The fixed half of the case that shields a robot's two shoulder motors from falling boards. Datum: J1 axis and mounting face; x forward, y to the far side, z up.

- Fixed to the turret's upright face at y 45, by four M8 threads 104 from (x 150, z 565) at 42°, 138°, 215° and 285°. A Ø182 boss there stands 3 proud.
- J2 motor: on that boss, 130 square, reaching y −249.
- J1 motor: 130 square at (−99, −99), from the deck at z 330 up to z 564.
- Cables rise through Ø53 on J1 and leave by a Ø56 hole in the upright at x −58, z 388. A bracket for the motors' cables stands on the deck, its foot over x 5 to 55 and y −97 to −43.
- Removable cover: joint plane through y −212, z 338, leaning back 30° from upright. M6 screws at (x, up the slope): (−170,16) (0,16) (176,16) (244,146) (248,270) (247,377) (135,379) (12,377) (−120,326) (−230,281) (−229,80).
- 600 a year; tooling under €15,000.

The case has to surround two motors, yet leave them open once the cover is off. The sloping joint does that: the housing is about 255 mm deep at its foot and 60 at the top, so more than half of the J2 motor stands out of it.

A sand casting in A356 suits this hollow shape at 600 a year, since a pattern costs far less than a die. It is cast on its back round one core. Walls are 6 mm, and drafted 1.2°.

Apart from the gate's stub and the two large holes in the back, only the faces that mate are milled. The back thickens to 8 mm at a raised pad and four screw bosses. A Ø184 hole clears the motor boss by 1 mm all round, and a Ø66 hole passes the cables. The floor has one opening, 232 × 204 mm, for the J1 motor, the cables and their bracket together; it clears the motor by 8 mm and the bracket's foot by 5.

Round the mouth runs an inward flange 9 mm thick, which gives the M6 cover screws 8 mm of thread.

CAD program (FreeCAD, mm):

```python
"""Shoulder housing."""

import math

import FreeCAD as App
import Part
from FreeCAD import Vector

SHOULDER = (150, 565)  # J2 ahead of J1, and above the mounting face
DRAFT = 1.2
DRILL_POINT = 140
UPRIGHT_NEAR = 45
HARNESS_HOLE = (-58, 388)
HARNESS_D = 56
COVER_WALL = 6
COVER_FLANGE = 8
COVER_SLOPE = 30


def polar(r, angle, about=(0, 0)):
    return about[0] + r * math.cos(math.radians(angle)), about[1] + r * math.sin(math.radians(angle))


def corners(u0, v0, u1, v1):
    return [(u0, v0), (u1, v0), (u1, v1), (u0, v1)]


def outline(points, radius, inset=0):
    """A convex polygon with round corners."""
    bends = []
    for before, at, after in zip(points[-1:] + points[:-1], points, points[1:] + points[:1]):
        back = (before - at).normalize()
        ahead = (after - at).normalize()
        inward = (back + ahead).normalize()
        half = back.getAngle(ahead) / 2
        corner = at + inward * (inset / math.sin(half))
        middle = corner + inward * (radius / math.sin(half) - radius)
        reach = radius / math.tan(half)
        bends.append((corner + back * reach, middle, corner + ahead * reach))
    edges = []
    for bend, following in zip(bends, bends[1:] + bends[:1]):
        edges.append(Part.Arc(*bend).toShape())
        edges.append(Part.LineSegment(bend[2], following[0]).toShape())
    return Part.Wire(edges)


def drafted(points, level, depth, radius, inset=0):
    """A drafted block over (x, z) points, from level along -Y."""
    shrink = depth * math.tan(math.radians(DRAFT))
    near = outline([Vector(x, level, z) for x, z in points], radius, inset)
    far = outline([Vector(x, level - depth, z) for x, z in points], radius - shrink, inset + shrink)
    return Part.makeLoft([near, far], True, True)


def boss(d, at):
    """A round boss on the back, with 8 degrees of draft."""
    start = HOUSING_BACK - 1
    high = UPRIGHT_NEAR - start
    return Part.makeCone(d / 2, d / 2 - high * math.tan(math.radians(8)), high, Vector(at[0], start, at[1]), Vector(0, 1, 0))


def back_hole(d, at):
    """A hole through the back wall."""
    return Part.makeCylinder(d / 2, 10, Vector(at[0], UPRIGHT_NEAR - 10, at[1]), Vector(0, 1, 0))


def above_joint(level):
    """The space above a level over the joint face."""
    return Part.makeBox(660, 540, 300, Vector(-320, -80, level)).transformed(SLOPE.toMatrix())


HOUSING_BOLTS = [polar(104, a, SHOULDER) for a in (42, 138, 215, 285)]
# the joint face of housing and cover: x forward, y up the slope
SLOPE = App.Placement(Vector(0, -212, 338), App.Rotation(Vector(1, 0, 0), 90 - COVER_SLOPE))
HOUSING_BACK = UPRIGHT_NEAR - 2
HOUSING_SIDE = [(-241, 392), (-198, 333), (195, 333), (258, 460), (258, 676), (15, 676), (-241, 590)]
COVER_RIM = [(-238, 64), (-196, 0), (192, 0), (255, 142), (257, 388), (15, 388), (-239, 289)]
COVER_BOLTS = [(-170, 16), (0, 16), (176, 16), (244, 146), (248, 270), (247, 377), (135, 379), (12, 377), (-120, 326), (-230, 281), (-229, 80)]

# outside
housing = drafted(HOUSING_SIDE, HOUSING_BACK, 300, 16)
housing = housing.multiFuse([boss(220, SHOULDER)] + [boss(32, at) for at in HOUSING_BOLTS]).removeSplitter()
housing = housing.cut(above_joint(0))

# room
room_back = UPRIGHT_NEAR - 8
room = drafted(HOUSING_SIDE, room_back, 290, 11, COVER_WALL)
room = room.cut(above_joint(-COVER_FLANGE - 1)).Solids[0]
room = room.makeFillet(4, [e for e in room.Edges if abs(e.CenterOfMass.y - room_back) < 0.01])

mouth = Part.Face(outline([Vector(x, y, -18) for x, y in COVER_RIM], 10, 21)).extrude(Vector(0, 0, 26))
mouth = mouth.transformed(SLOPE.toMatrix())

# J1 motor and harness come up through the floor
floor_opening = Part.Face(outline([Vector(x, y, 325) for x, y in corners(-172, -172, 60, 32)], 14)).extrude(Vector(0, 0, 25))

room = room.multiFuse([mouth, floor_opening]).removeSplitter()
housing = housing.cut(room).removeSplitter()

# gate
gate = Part.Face(outline([Vector(x, HOUSING_BACK - 11, z) for x, z in corners(95, 290, 165, 333.5)], 12)).extrude(Vector(0, 18, 0))

# boss hole, harness hole and M8 screw holes
cuts = [gate, back_hole(184, SHOULDER), back_hole(HARNESS_D + 10, HARNESS_HOLE)]
cuts += [back_hole(9, at) for at in HOUSING_BOLTS]

# cover threads, M6
tip = 2.5 / math.tan(math.radians(DRILL_POINT / 2))
section = [(0, 0), (3, 0), (3, -11.5), (2.5, -11.5), (2.5, -14), (0, -14 - tip), (0, 0)]
thread = Part.Face(Part.makePolygon([Vector(r, 0, z) for r, z in section])).revolve(Vector(0, 0, 0), Vector(0, 0, 1), 360)
cuts += [thread.translated(Vector(x, y, 0)).transformed(SLOPE.toMatrix()) for x, y in COVER_BOLTS]

for cut in cuts:
    housing = housing.cut(cut)

result = housing
Part.show(result)
```
